Hair, leaves and fingers must stay out of the wheels inside a pool robot's track. A cover closes each track's outer side.

Datum: front axle on the side frame's face; u toward the rear axle, v across, z outward; mm.
- Rear axle at u = 345.5. The track's inner face runs at radius 64 and 32, and its edge is at z = 36.
- Wheels end at z = 32. On the front one a disc of radius 19 reaches z = 33.5, and its screw head, 8 across, z = 37.
- The frame offers sockets, mouth 9.8 at z = 10, floor at z = 0: u = 92, v = ±12; u = 292, v = ±9.
- It also has slots 21.2 x 5.2, centred at u = 92, v = ±29; u = 292, v = ±22.5. In each, a tooth 8 wide on the side away from the middle line overhangs by 2.2, with its crest 1.8 below the face; the frame is 3 thick.
- It comes off by hand for cleaning, withstands knocks against walls, and fits either side.
- Sun and pool water; 20,000 a year.

A cover that users take off should have no screws. Posts place it and clips hold it, all moulded in one piece of ASA, which stands the sun.

The outline runs 1.6 mm inside the track's inner face. Two round panels over the wheels and a long one between them rise to z = 40.6, with bevelled edges. The front panel thus clears the screw head. The cover stands 4.6 mm past the track, so it meets side walls first.

Four hollow posts, 9.2 mm at the tip, reach the sockets' floors. They set the height and take sideways knocks. Over the front wheel a ring ends 0.2 mm above the disc, which backs the panel when it is hit.

Four clips, 21 mm wide and 3.2 mm thick at the root, have a window each for the frame's tooth. Each bends by about 1.8 mm over some 40 mm: 1.5 x 3.2 x 1.8 / 40² = 0.5% strain, which ASA stands each time. One end should come off at about 25 N, to be tested. The cover's edge gives fingers no hold: it lies level with the track's, 1.6 mm from it, and its bevels slope away, so they would get under it only with the track pressed some 12 mm aside.

The long panel therefore has a finger hold beside the front clips: a hollow 22 x 26 mm and 18.5 mm deep, whose front edge overhangs by 6 mm. A finger hooked under that edge pulls 18 mm behind the front clips, which stand 200 mm from the rear ones, so the front end comes off at 25 x 200 / 182 = 27 N. The freed end then serves to pull off the other. The hollow has a floor, but for a slot under the overhang, through which the mould forms it. The slot is 7.2 mm wide, so a child's finger of 8.6 mm stays out. Hair can slip through it, as it can round the cover's edge, but 43 mm from the front wheel. Small leaves and grit up to 7 mm across can slip through too, which the 1.6 mm gap round the edge mostly holds back. This is the hold's weak spot: what gets in may reach the wheels, and has to be rinsed out with the cover off.

The part in CadQuery (millimetres):

```python
"""Track cover. Its origin is on the front axle, 33.6 outside the side frame's face: z = 0 here is z = 33.6 from the brief's datum."""

import math
import cadquery as cq

WALL = 2.5
STOUT = 3
DRAFT = 0.7
LEAST_DRAFT = 0.55
FRONT_Y, FRONT_R, REAR_Y, REAR_R = -165, 70, 179, 38
SPAN = math.hypot(REAR_Y - FRONT_Y, FRONT_R - REAR_R)
SLANT = math.degrees(math.asin((FRONT_R - REAR_R) / SPAN))
FRAME_X = 176
COVER_X = 212.6
FRAME_FACE = FRAME_X + STOUT
COVER_HOLDS = ((92, 12, 30), (292, 9, 23.5))  # beside each wheel: its place along the line of axles, and that of two posts and two clips across it
COVER_POSTS = [(u, s * v) for u, v, w in COVER_HOLDS for s in (1, -1)]
COVER_RIM = -7.6
CLIP_T = 3.2
CLIP_W = 21


def wide(d, length, draft=DRAFT):
    """The size at the root of what is d across at its tip."""
    return d + 2 * length * math.tan(math.radians(draft))


def loop(off, z=0.0):
    """The outline round both wheels, off from the tread's tips, with the front axle as origin."""
    a, front, rear = math.radians(90 - SLANT), FRONT_R + off, REAR_R + off
    c, s = math.cos(a), math.sin(a)
    return (
        cq.Workplane("XY", origin=(0, 0, z))
        .moveTo(front * c, front * s)
        .threePointArc((-front, 0), (front * c, -front * s))
        .lineTo(SPAN + rear * c, -rear * s)
        .threePointArc((SPAN + rear, 0), (SPAN + rear * c, rear * s))
        .close()
    )


CLIPS = [(u, s * w) for u, v, w in COVER_HOLDS for s in (1, -1)]


def cover_body(depth, start):
    """Two round panels and the long one between them, with bevelled edges, depth below the outer face, from the height start up."""
    low, rise, slope = WALL - 1.5 - depth, 6, 1.85
    out = COVER_RIM - 0.3 + 1.5 * slope - 0.2 * depth
    discs = [((0, 0, low), FRONT_R + out), ((SPAN, 0, low), REAR_R + out)]
    panel = cq.Solid.makeLoft(
        [loop(out - 0.1, low).val(), loop(out - 0.1 - rise * slope, low + rise).val()], True
    )
    middle = cq.Workplane("XY").box(SPAN - 15, 160, 20, centered=(False, True, True)).translate((15, 0, 0))
    body = cq.Workplane(obj=panel).intersect(middle)
    for (x, y, z), r in discs:
        groove = cq.Solid.makeCone(
            r - 3.5 * slope + 0.9 + 0.4 * depth,
            r + 5.5 * slope + 0.9 + 0.4 * depth,
            9,
            cq.Vector(x, y, z - 0.5),
            cq.Vector(0, 0, 1),
        )
        body = body.cut(cq.Workplane(obj=groove))
    for at, r in discs:
        disc = cq.Solid.makeCone(r, r - rise * slope, rise, cq.Vector(*at), cq.Vector(0, 0, 1))
        body = body.union(cq.Workplane(obj=disc))
    upper = cq.Workplane("XY").box(480, 160, 10 - start, centered=(False, True, False)).translate((-80, 0, start))
    return body.intersect(upper)


face = FRAME_FACE - COVER_X
foot = FRAME_X - COVER_X
cover = cover_body(0, WALL).union(loop(COVER_RIM).extrude(WALL)).cut(cover_body(WALL, -0.1))

# Posts, clips and ribs, and a ring that rests on the front wheel's disc when the cover is knocked
inside = cq.Workplane("XY", origin=(0, 0, 5))
posts = inside.pushPoints(COVER_POSTS).circle(wide(9.2, 5 - face) / 2).extrude(face - 5, taper=DRAFT)
ring = (
    cq.Workplane("XZ")
    .polyline([(16, 5), (17.5, 5), (17.4, 0.1), (16.1, 0.1)])
    .close()
    .revolve(360, (0, 0, 0), (0, 1, 0))
)
clips = (
    cq.Workplane("XY", origin=(0, 0, 5))
    .pushPoints(CLIPS)
    .rect(CLIP_W, CLIP_T)
    .extrude(face - 7 - 5, taper=LEAST_DRAFT)
)
cover = cover.union(posts).union(ring).union(clips)
(a, v), (b, w) = COVER_POSTS[::2]
for s in (1, -1):
    long_rib = (
        cq.Workplane("XY", origin=(0, 0, 5))
        .polyline([(a - 2, s * v - 0.8), (b + 2, s * w - 0.8), (b + 2, s * w + 0.8), (a - 2, s * v + 0.8)])
        .close()
        .extrude(-9, taper=DRAFT)
    )
    cover = cover.union(long_rib)

screw_holes = (
    cq.Workplane("XY", origin=(0, 0, face))
    .pushPoints(COVER_POSTS)
    .circle(6.2 / 2)
    .extrude(4 - face, taper=LEAST_DRAFT)
)
clip_windows = (
    cq.Workplane("XY", origin=(0, 0, foot + 0.2))
    .pushPoints(CLIPS)
    .box(8.8, 6, 5.6, centered=(True, True, False))
)
cover = cover.cut(screw_holes).cut(clip_windows)

# A finger hold by the front clips: a hollow whose front edge overhangs by 6. The slot under that edge is cored from inside, and shuts out a child's finger
hold = cq.Workplane("XY", origin=(121, 0, 5)).rect(32, 29.4).extrude(-18.5, taper=DRAFT)
hollow = cq.Workplane("XY", origin=(124, 0, 8)).rect(22, 26).extrude(-19.5, taper=3)
slot = cq.Workplane("XY", origin=(110.6, 0, -14.5)).rect(7.2, 24.6).extrude(19, taper=LEAST_DRAFT)
cover = cover.union(hold).cut(hollow).cut(slot)

result = cover
```
